A small robot needs a cross-member just ahead of its wheels. It ties the side rails together, holds the front ends of two motor plates and locates two sensor shelves. The datum is the middle of its bottom edge.

- Side rails: x = ±128.5, 3 mm thick, 16 mm high, slotted 6 mm deep from the top. The rib enters from above and finishes level with them.
- Motor plates: x = ±66.5, 3 mm thick, same level and height, notched 10 mm deep from the top at their ends. They enter from below.
- Shelves: 1.5 mm thick, against the bottom edge, with open notches 12.3 mm long and 3.15 mm deep at x = ±96.
- Wiring: a made-up plug, 9.9 x 4.5 mm, must pass at x = ±54, about 9.5 mm up.
- Load: each motor plate pushes up with 20 N when someone leans on the robot.
- Non-conducting, for indoor use. Ten a year.

Every neighbour meets this rib at a slot or a notch, so it is a flat profile routed from 3 mm phenolic laminate, 260 mm long and 16 mm high.

Its slots are the complement of its neighbours': 10 mm deep at the side rails and 6 mm at the motor plates. All open downward, so the rib drops onto the rails and the plates can follow from below. The inner two are 3.3 mm wide, for the bond; the outer two run out at the ends.

The bending moment reaches 20 N x 62 mm at the motor plates. At their slots, after the corner reliefs, 9.65 mm of height remains, which gives 27 MPa. Laminate takes roughly 100 MPa; the bonds at the side rails need a proof load.

The wire openings are 11 x 5.5 mm, so a finished plug goes through and no lead has to be soldered in place. Two 12 mm tabs locate the shelves.

The model, in OpenSCAD:

```openscad
// Sensor rib, drawn lying flat: x runs along it, y is up and z is its thickness. The origin is at mid-height, 8 mm above the brief's datum.

$fn = 96;

INSIDE = 254;
STRIP_T = 3;
STRIP_H = 16;
LAP_PLAY = 0.3;  // bond line in the laps
RUN_LAP = 6;  // deep, in a strip that runs on and is bent there; the strip that ends in it gives up the rest
LAP_LEAD = 0.5;  // lead-in on laps and tabs
TAB_W = 12;
RELIEF_D = 2;  // the router's relief in the corners of laps, tabs and slots
RELIEF_IN = 0.65;
MOTOR_PLATE_X = 66.5;
FLOOR_T = 1.5;
SHELF_X = 96;  // the tabs lie here too
SENSOR_WAY_X = 54;
SENSOR_WAY = [11, 5.5];  // passes a JST PH plug of 4 ways, 9.9 x 4.5
WAY_RISE = 1.5;  // the sensor wires pass this far above the middle of a rib
LAP = STRIP_T + LAP_PLAY;
RAIL_AT = (INSIDE + STRIP_T) / 2;
OUTSIDE = INSIDE + 2 * STRIP_T;
END_LAP = STRIP_H - RUN_LAP;
eps = 0.01;

// Cutter for a lap that opens in the bottom edge at x
module lap(x, depth) {
    translate([x, -STRIP_H / 2]) {
        polygon([
            [-LAP / 2 - LAP_LEAD, -eps],
            [LAP / 2 + LAP_LEAD, -eps],
            [LAP / 2 + LAP_LEAD, 0],
            [LAP / 2, LAP_LEAD],
            [LAP / 2, depth],
            [-LAP / 2, depth],
            [-LAP / 2, LAP_LEAD],
            [-LAP / 2 - LAP_LEAD, 0]
        ]);
        // only corners that lie within the strip are relieved
        for (s = [-1, 1])
            if (abs(x + s * LAP / 2) < OUTSIDE / 2)
                translate([s * (LAP / 2 - RELIEF_IN), depth - RELIEF_IN])
                    circle(d = RELIEF_D);
    }
}

module tab() {
    polygon([
        [-TAB_W / 2 + LAP_LEAD, -FLOOR_T],
        [TAB_W / 2 - LAP_LEAD, -FLOOR_T],
        [TAB_W / 2, -FLOOR_T + LAP_LEAD],
        [TAB_W / 2, FLOOR_T],
        [-TAB_W / 2, FLOOR_T],
        [-TAB_W / 2, -FLOOR_T + LAP_LEAD]
    ]);
}

module way(size) {
    offset(r = RELIEF_D / 2)
        square([size[0] - RELIEF_D, size[1] - RELIEF_D], center = true);
}

linear_extrude(STRIP_T)
    difference() {
        union() {
            square([OUTSIDE, STRIP_H], center = true);
            for (s = [-1, 1])
                translate([s * SHELF_X, -STRIP_H / 2])
                    tab();
        }
        for (s = [-1, 1]) {
            lap(s * RAIL_AT, END_LAP);
            lap(s * MOTOR_PLATE_X, RUN_LAP);
            for (t = [-1, 1])
                translate([s * SHELF_X + t * (TAB_W + RELIEF_D) / 2, -STRIP_H / 2])
                    circle(d = RELIEF_D);
            translate([s * SENSOR_WAY_X, WAY_RISE])
                way(SENSOR_WAY);
        }
    }
```
